- Front half of a baby toy's trunk; carries limbs, head and chest controls. 100,000 a year; dropped and chewed.
- Datum: hip axis at mid-width; x left, y back, z up, mm.
- Back half meets it at y=0. Its screw wells end at y=−8, at (x,z) (−7,71.3), (±39.5,37.2), (0,±20.6).
- Arms: 22 journals at x=±44.5, z=60.5, axes 15° up. A lug (radius 15.8, face 7 off the axis) ends the forward swing: 5.3 N m.
- Legs: 22 journals on the hip axis; 64 drums from x=±10.4. Each wheel's 90° cut-out, radius 12, ends on this part: 5.6 N m.
- Neck: fixed hexagon, 20.4 across flats, top z=84.1.
- Rocker 25.2×11.8, upright 2.6 pins, at (−23,−24.2,66).
- Ball 27, sideways 3.2 axles, at (−23,−20.8,43.2).
- Dial: 43.2 disc, 5.1 bore, x=13.8, z=52; two fins swing 84°.
- Retainer lands at y=−16.4; screws at (−33.2,56.8), (31,70.3), (−5,34.5).

The seam runs through the limbs' journals, so this half needs only half-round seats for them, open toward the mould's pull. Journals get 0.3 mm of play. ABS takes drops and comes out glossy and coloured; the mould is a plain two-plate one, whose core passes through the chest's openings.

The wall is 2 mm with 1.5° of draft (1° on the neck's and shoulders' faces, 0.6° on the crotch's flanks), and a 1.2 mm lip locates the back. Screw bosses are 5.3 mm across with 2.15 mm pilots.

The limbs' stops settle the ribs. A shoulder's lug meets a rib 2.9 mm thick that runs from the front wall toward the seam. The lug pushes it upward, so the halves aren't forced apart. Between the hips, two 2.2 mm ribs joined by webs stand in both wheels' cut-outs and take 5.6 N m. Ribs above the crotch lead that load into the trunk.

Open notches in thin ribs take the rocker's pins and the ball's axles from behind; the retainer closes them. The dial turns on a hollow post on the chest's wall.

The part in FreeCAD (millimetres):

```python
"""Torso front."""

import math
import FreeCAD as App
import Part
from FreeCAD import Vector

FRONT = RIGHT = -1  # left and right are the robot's own
BACK = LEFT = 1
SIDES = (LEFT, RIGHT)
WALL = 2.0
RIB = 1.3
SHELL_DRAFT = 1.5
DRAFT = 1.0
RIB_DRAFT = 0.6
CORNER = 0.9
ROOT = 0.5
LIP_H, REBATE_H, LIP_PLAY = 1.2, 1.4, 0.12
LAND = 0.96  # what a rebate leaves of the wall
BLEND, SMALL_BLEND, WINDOW_EDGE = 1.5, 0.8, 0.6  # where one outer shape grows out of another; round an opening
PLAY, GAP, FIT = 0.3, 0.4, 0.2  # on a journal's diameter; between faces that turn on each other; across a key or spigot
PILOT_D = 2.15
BOSS_D = 5.3
JOURNAL_D = 22
WEB = 1.8
LUG_END = 6.4
LUG_STOP_T = 2.9
LUG_STOP_Y, LUG_STOP_UP = 11.4, 7  # a shoulder's stops begin so far before and behind its axis, and so far above it
HIP_SECTOR_R = 12
HIP_STOP_W, HIP_STOP_T, HIP_STOP_WEB_X = 8, 2.2, 4.3  # the hips' stop is a box of ribs
DRUM_R = 32
TORSO_HALF, TORSO_HALF_Z, TORSO_SLOPE, TORSO_TOP, TORSO_CORNER, TORSO_EDGE = 52, 18, 12, 79, 14, 6.5
TORSO_DEPTH, HEM_Z, CROTCH_CORNER = 28, 17.6, 20
CROTCH_W, CROTCH_TOP, DRUM_GAP = 20, 16, 0.6
SHOULDER_X, SHOULDER_Z, SHOULDER_TILT, SHOULDER_PAD_R = 44.5, 60.5, 15, 18.5
NECK_R, NECK_TOP = 20, 84.1
TORSO_SCREWS, TORSO_JOINT_Y = [(-7, 71.3), (39.5, 37.2), (-39.5, 37.2), (0, 20.6), (0, -20.6)], -8  # x, z
GUSSET_X, GUSSET_TOP, BELT_Y, BELT_Z = 8.75, 27, -19.5, 27  # ribs that lead the hips' load into the trunk
CHEST_Y = -TORSO_DEPTH
ROCKER_X, ROCKER_Y, ROCKER_Z, ROCKER_W, ROCKER_H = -23, -24.2, 66, 26.4, 12.2
ROCKER_PIN = 2.6
BALL_X, BALL_Y, BALL_Z, BALL_R, BALL_WINDOW_R, AXLE_D = -23, -20.8, 43.2, 13.5, 12.2, 3.2
DIAL_X = 13.8
DIAL_Z = 52
DIAL_POST_D = 5
DIAL_RING_H = 0.3
FAN_R = 20.6
FAN_HUB_R = 5
DIAL_SWING = 84
FIN_T = 2.4
CRADLE_T, CRADLE_CHEEK = 1.4, 1.5
CARRIER_Y = -16.4
CARRIER_SCREWS = [(-33.2, 56.8), (31, 70.3), (-5, 34.5)]
NECK_KEY_AF = 20.4
LEAN = 9


def sin(angle):
    return math.sin(math.radians(angle))


def cos(angle):
    return math.cos(math.radians(angle))


def tan(angle):
    return math.tan(math.radians(angle))


def polar(radius, angle, z=0):
    return Vector(radius * cos(angle), radius * sin(angle), z)


BALL_CRADLE_X = BALL_R + 0.5 + CRADLE_T / 2
X, Y, Z = Vector(1, 0, 0), Vector(0, 1, 0), Vector(0, 0, 1)


def frame(origin, x_dir, z_dir):
    """A plane through a point, given by its x axis and its normal."""
    return App.Placement(origin, App.Rotation(x_dir, z_dir.cross(x_dir), z_dir, "ZXY"))


def offset(plane, distance):
    """A plane moved along its normal."""
    return plane * App.Placement(Vector(0, 0, distance), App.Rotation())


def facing(side, x=0, y=0, z=0):
    """A plane square to Y that looks to the front or the back."""
    return frame(Vector(x, y, z), X, Y * side)


def sideways(side, x=0, y=0, z=0):
    """A plane square to X that looks to the left or the right."""
    return frame(Vector(x, y, z), Y, X * side)


def space(plane):
    """All the room on the side that a plane looks to."""
    return Part.makeBox(400, 400, 200, Vector(-200, -200, 0)).transformed(plane.toMatrix())


def rod(plane, d, length):
    return Part.makeCylinder(d / 2, length).transformed(plane.toMatrix())


def post(plane, d, length, angle=RIB_DRAFT):
    """A round post, d across on the plane, that widens along the plane's normal."""
    return Part.makeCone(d / 2, d / 2 + length * tan(angle), length).transformed(plane.toMatrix())


def inside(points, distance):
    """For each corner of a convex polygon, the point that lies so far inside both its sides."""
    moved = []
    for i, p in enumerate(points):
        before = (points[i - 1] - p).normalize()
        after = (points[(i + 1) % len(points)] - p).normalize()
        moved.append(p + (before + after) * (distance / before.cross(after).Length))
    return moved


def outline(points, corner=0):
    """A convex polygon, with its corners rounded."""
    if not corner:
        return Part.makePolygon([*points, points[0]])
    arcs = []
    for i, (p, centre) in enumerate(zip(points, inside(points, corner))):
        before = (points[i - 1] - p).normalize()
        after = (points[(i + 1) % len(points)] - p).normalize()
        reach = (centre - p).dot(before)
        arcs.append(Part.Arc(p + before * reach, centre + (p - centre).normalize() * corner, p + after * reach))
    edges = []
    for i, arc in enumerate(arcs):
        edges += [Part.LineSegment(arcs[i - 1].EndPoint, arc.StartPoint).toShape(), arc.toShape()]
    return Part.Wire(edges)


def drafted(points, plane, length, angle, corner=0):
    """An outline laid on the plane and extruded, narrowing along the plane's normal."""
    inset = length * tan(angle)
    far = [p + Z * length for p in inside(points, inset)]
    solid = Part.makeLoft([outline(points, corner), outline(far, corner - inset if corner else 0)], True, True)
    return solid.transformed(plane.toMatrix())


def block(plane, w, h, length, angle=DRAFT):
    """A drafted block, w by h on the plane."""
    points = [Vector(-w / 2, -h / 2, 0), Vector(w / 2, -h / 2, 0), Vector(w / 2, h / 2, 0), Vector(-w / 2, h / 2, 0)]
    return drafted(points, plane, length, angle)


def rib(plane, w, h, length, angle=RIB_DRAFT):
    """A rib, w by h at its tip on the plane, that widens along the plane's normal."""
    return block(plane, w, h, length, -angle)


def long_hole(separation, height):
    """The outline of a slot along x, with its middle at the origin."""
    x, r = separation / 2, height / 2
    edges = [
        Part.LineSegment(Vector(-x, -r, 0), Vector(x, -r, 0)),
        Part.Arc(Vector(x, -r, 0), Vector(x + r, 0, 0), Vector(x, r, 0)),
        Part.LineSegment(Vector(x, r, 0), Vector(-x, r, 0)),
        Part.Arc(Vector(-x, r, 0), Vector(-x - r, 0, 0), Vector(-x, -r, 0)),
    ]
    return Part.Face(Part.Wire([e.toShape() for e in edges]))


def pad(at, way, radius, length, inset):
    """The front half of a round pad on a shell's seam, or of the room inside it. Its face looks along way, and is drafted."""
    face = frame(at - way * inset, way * tan(DRAFT) + Y, way - Y * tan(DRAFT))
    if inset == WALL:
        solid = Part.makeCylinder(radius - inset, length)
        rim = [e for e in solid.Edges if e.CenterOfMass.z > length - 0.01]
        solid = solid.makeFillet(ROOT, rim).transformed(offset(face, -length).toMatrix())
    else:
        solid = rod(frame(face.Base - way * length, Y, way), 2 * (radius - inset), length + 1)
        solid = solid.cut(space(face))
    return solid.common(space(facing(FRONT)))


def new_edges(whole, parts):
    """The edges of a whole that none of its parts had."""
    old = Part.makeCompound([e for part in parts for e in part.Edges])
    found = []
    for e in whole.Edges:
        middle = Part.Vertex(e.valueAt((e.FirstParameter + e.LastParameter) / 2))
        if middle.distToShape(old)[0] > 1e-3:
            found.append(e)
    return found


def grown(body, shapes, blend, inset=0):
    """A body with shapes added to it, blended in on the outside."""
    whole = body.fuse(shapes).removeSplitter()
    if not inset:
        whole = whole.makeFillet(blend, new_edges(whole, [body, *shapes]))
    return whole


def rooted(shell, ribs, room):
    """A shell with ribs and bosses in it, trimmed to the room and rounded at their feet."""
    trimmed = ribs[0].multiFuse(ribs[1:]).removeSplitter().common(room)
    return grown(shell, [trimmed], ROOT)


def half_shell(body):
    """The front half of a hollow body, with a lip."""
    def seam(solid):
        return [f for f in solid.Faces if abs(f.CenterOfMass.y) < 1e-4]

    hollow = body(WALL)
    lip = [f.cut(seam(hollow)).extrude(Y * LIP_H) for f in seam(body(LAND + LIP_PLAY))]
    return body(0).cut(hollow).fuse(lip).removeSplitter()


def pilot(mouth, depth, d=PILOT_D):
    """The drafted hole in which a screw forms its thread; the plane looks into it."""
    return post(mouth, d, depth, -RIB_DRAFT)


def cradle(centre, d, length):
    """A rib with an open notch for a journal. The plane lies on the journal's axis, x along it, and looks toward the rib's root."""
    slot = d + PLAY
    tip = offset(centre, -slot / 2)
    across = frame(tip.Base, centre.Rotation.multVec(Z), centre.Rotation.multVec(X))
    notch = long_hole(slot, slot).extrude(Z * (2 * CRADLE_T)).transformed(offset(across, -CRADLE_T).toMatrix())
    return rib(tip, CRADLE_T - 0.2, slot + 2 * CRADLE_CHEEK, length).cut(notch)


def fan(inner, outer, swing, width):
    """The room that a radial bar of that width sweeps, swing degrees about +x."""
    a = swing / 2 + math.degrees(math.asin(width / 2 / inner))
    b = swing / 2 + math.degrees(math.asin(width / 2 / outer))
    edges = [
        Part.LineSegment(polar(inner, -a), polar(outer, -b)),
        Part.Arc(polar(outer, -b), polar(outer, 0), polar(outer, b)),
        Part.LineSegment(polar(outer, b), polar(inner, a)),
        Part.Arc(polar(inner, a), polar(inner, 0), polar(inner, -a)),
    ]
    return Part.Face(Part.Wire([e.toShape() for e in edges]))


def shoulder(side):
    """An arm's face, looking into the torso, with x toward the back."""
    return frame(Vector(side * SHOULDER_X, 0, SHOULDER_Z), Y, Vector(-side * cos(SHOULDER_TILT), 0, -sin(SHOULDER_TILT)))


def trunk_body(inset):
    """Half of the torso above the hips, with the neck and the shoulders' pads."""
    def edge(z):
        return TORSO_HALF - (z - TORSO_HALF_Z) * tan(TORSO_SLOPE) - inset / cos(TORSO_SLOPE)

    low, top, depth = inset - TORSO_CORNER, TORSO_TOP - inset, TORSO_DEPTH - inset
    points = [Vector(-edge(low), low, 0), Vector(edge(low), low, 0), Vector(edge(top), top, 0), Vector(-edge(top), top, 0)]
    trunk = drafted(points, facing(FRONT), depth, SHELL_DRAFT, TORSO_CORNER - inset)
    trunk = trunk.makeFillet(TORSO_EDGE - inset, [e for e in trunk.Edges if e.CenterOfMass.y < 0.01 - depth])
    necked = grown(trunk, [pad(Vector(0, 0, NECK_TOP), Z, NECK_R, 12, inset)], BLEND, inset)
    pads = []
    for face in map(shoulder, SIDES):
        pads.append(pad(offset(face, GAP).Base, face.Rotation.multVec(Z) * -1, SHOULDER_PAD_R, 14, inset))
    return grown(necked, pads, SMALL_BLEND, inset)


def crotch_body(inset):
    """Half of the narrow part between the hips."""
    depth = TORSO_DEPTH - inset
    low = -DRUM_R / cos(LEAN) + inset
    foot = low + depth * tan(SHELL_DRAFT)
    points = [Vector(-CROTCH_W, y, z) for y, z in ((0, low), (-depth, foot), (-depth, DRUM_R), (0, DRUM_R))]
    crotch = Part.Face(outline(points)).extrude(X * (2 * CROTCH_W))
    toe = [e for e in crotch.Edges if abs(e.CenterOfMass.y + depth) < 0.01 and abs(e.CenterOfMass.z - foot) < 0.01]
    crotch = crotch.makeFillet(CROTCH_CORNER - inset, toe)
    crotch = crotch.common(block(facing(FRONT), CROTCH_W - 2 * inset, 4 * DRUM_R, DRUM_R, RIB_DRAFT))
    if inset == WALL:
        flanks = [e for e in crotch.Edges if abs(e.CenterOfMass.x) > 1]
        crotch = crotch.makeFillet(CORNER, [e for e in flanks if e.CenterOfMass.y < -1 and e.CenterOfMass.z < DRUM_R - 1])
    return crotch


def hem():
    """The plane that ends the torso's wall above the legs, and the crotch's walls below it; it looks up."""
    return frame(Vector(0, 0, CROTCH_TOP), X, Vector(0, HEM_Z - CROTCH_TOP, TORSO_DEPTH))


def hip_room():
    return [rod(sideways(side, side * (CROTCH_W / 2 - 0.5)), 2 * (DRUM_R + DRUM_GAP), 2 * TORSO_HALF) for side in SIDES]


def torso_bores():
    """Seats that the two halves close round: shoulders, hips and the neck wheel's hexagon."""
    radius, z = (NECK_KEY_AF + FIT) / 2 / cos(30), NECK_TOP - 2 * WALL
    hexagon = Part.Face(outline([polar(radius, 60 * i, z) for i in range(6)])).extrude(Z * (3 * WALL))
    return [
        *(rod(offset(shoulder(side), -2), JOURNAL_D + PLAY, 6) for side in SIDES),
        rod(sideways(LEFT, -CROTCH_W / 2 - 2), JOURNAL_D + PLAY, CROTCH_W + 4),
        hexagon,
        Part.makeBox(2 * radius, REBATE_H, 3 * WALL, Vector(-radius, 0, z)),
    ]


def torso_shell():
    trunk = half_shell(trunk_body).common(space(hem())).cut(hip_room())
    crotch = half_shell(crotch_body).cut(space(hem()))
    return trunk.fuse(crotch).removeSplitter().cut(torso_bores())


def gussets():
    """Carry the crotch's side walls on above the hem."""
    low, high = CROTCH_TOP - WALL, GUSSET_TOP
    return [rib(facing(FRONT, s * GUSSET_X, -WALL, (low + high) / 2), RIB, high - low, TORSO_DEPTH) for s in SIDES]


def chest_windows():
    depth = WALL + 2
    sector = fan(FAN_HUB_R, FAN_R, DIAL_SWING, FIN_T).extrude(Z * -depth)
    sector = sector.makeFillet(GAP, [e for e in sector.Edges if abs(e.CenterOfMass.z + depth / 2) < 0.01])
    windows = [sector.rotated(Vector(0, 0, 0), Z, angle).translated(Vector(DIAL_X, DIAL_Z, 0)) for angle in (90, 270)]
    windows.append(long_hole(ROCKER_W - ROCKER_H, ROCKER_H).extrude(Z * -depth).translated(Vector(ROCKER_X, ROCKER_Z, 0)))
    windows.append(Part.makeCylinder(BALL_WINDOW_R, depth, Vector(BALL_X, BALL_Z, -depth)))
    return [window.transformed(facing(FRONT, y=CHEST_Y - 1).toMatrix()) for window in windows]


def ball_room():
    return Part.makeSphere(BALL_R + GAP).transformed(frame(Vector(BALL_X, BALL_Y, BALL_Z), Y, X).toMatrix())


def chest_journals():
    """For the rocker's two pins and the ball's two axles: a plane on the journal that looks to the front, and its diameter."""
    return [*((frame(Vector(ROCKER_X, ROCKER_Y, ROCKER_Z + s * (ROCKER_H + CRADLE_T + GAP) / 2), Z, Y * FRONT), ROCKER_PIN) for s in SIDES),
            *((facing(FRONT, BALL_X + s * BALL_CRADLE_X, BALL_Y, BALL_Z), AXLE_D) for s in SIDES)]


def shoulder_stops():
    """A thick rib along the side wall at each shoulder, which ends an arm's swing forward.
    The lug pushes it up along the seam, so that the shells aren't prised apart."""
    stops = []
    for arm in SIDES:
        face, thick = shoulder(arm), FRONT * arm * LUG_STOP_T
        # its inner face stands upright, clear of the rocker
        section = [Vector(0, 0, 0), Vector(LUG_END, 0, 0), Vector(LUG_END - LUG_STOP_T * tan(SHOULDER_TILT), thick, 0), Vector(0, thick, 0)]
        corner = face.multVec(Vector(FRONT * LUG_STOP_Y, -arm * (LUG_STOP_UP + 0.02), 0))
        tip = frame(corner, face.Rotation.multVec(Z), Y * FRONT)
        stops.append(drafted(section, tip, TORSO_DEPTH - LUG_STOP_Y, -RIB_DRAFT))
    return stops


def hip_stop():
    """Two ribs across the crotch with a web before each hip wheel, in the wheels' open sectors. Each web's end is that wheel's second bearing."""
    tip, high = -HIP_SECTOR_R - PLAY / 2, HIP_STOP_W - 0.1 - HIP_STOP_T
    return [*(rib(facing(FRONT, 0, tip, s * high / 2), CROTCH_W - WALL, HIP_STOP_T, 16) for s in SIDES),
            *(rib(facing(FRONT, s * HIP_STOP_WEB_X, tip), WEB, high, 16) for s in SIDES)]


dial = facing(BACK, DIAL_X, CHEST_Y + WALL, DIAL_Z)
room = trunk_body(WALL / 2).fuse(crotch_body(WALL / 2)).removeSplitter()
screws = [(x, TORSO_JOINT_Y, z) for x, z in TORSO_SCREWS] + [(x, CARRIER_Y, z) for x, z in CARRIER_SCREWS]
bosses = [post(facing(FRONT, x, y, z), BOSS_D, TORSO_DEPTH) for x, y, z in screws]

shell = rooted(torso_shell(), [*bosses, *hip_stop()], room)  # bosses and stop
windows = chest_windows()
torso = shell.cut(windows)
rims = [e for e in new_edges(torso, [shell, *windows]) if e.CenterOfMass.y < CHEST_Y + WALL / 3]
torso = torso.makeChamfer(WINDOW_EDGE / 2, rims)

ribs = [cradle(centre, d, 10) for centre, d in chest_journals()]
ribs.append(rib(facing(FRONT, BALL_X - BALL_CRADLE_X, BALL_Y, BALL_Z - 4.3), CRADLE_T, 3, 10))  # ties a cradle to the boss beside it
ribs += [*gussets(), *shoulder_stops(), rib(facing(FRONT, y=BELT_Y, z=BELT_Z), 2 * TORSO_HALF, RIB, 8)]
ribs = ribs[0].multiFuse(ribs[1:]).removeSplitter().common(room)
dial_ring = rod(dial, 2 * FAN_HUB_R - 1, DIAL_RING_H)
dial_post = post(facing(FRONT, DIAL_X, CHEST_Y + WALL + 7, DIAL_Z), DIAL_POST_D - 0.15, 7)
torso = torso.fuse([ribs, dial_ring, dial_post]).removeSplitter()

holes = [post(dial, DIAL_POST_D - 2.6, 8)]
holes += [pilot(facing(FRONT, x, top, z), top - CHEST_Y - WALL - (2.5 if z < 0 else 0)) for x, top, z in screws]
torso = torso.cut(holes).cut([*windows, ball_room()])

result = torso.removeSplitter()
Part.show(result)
```
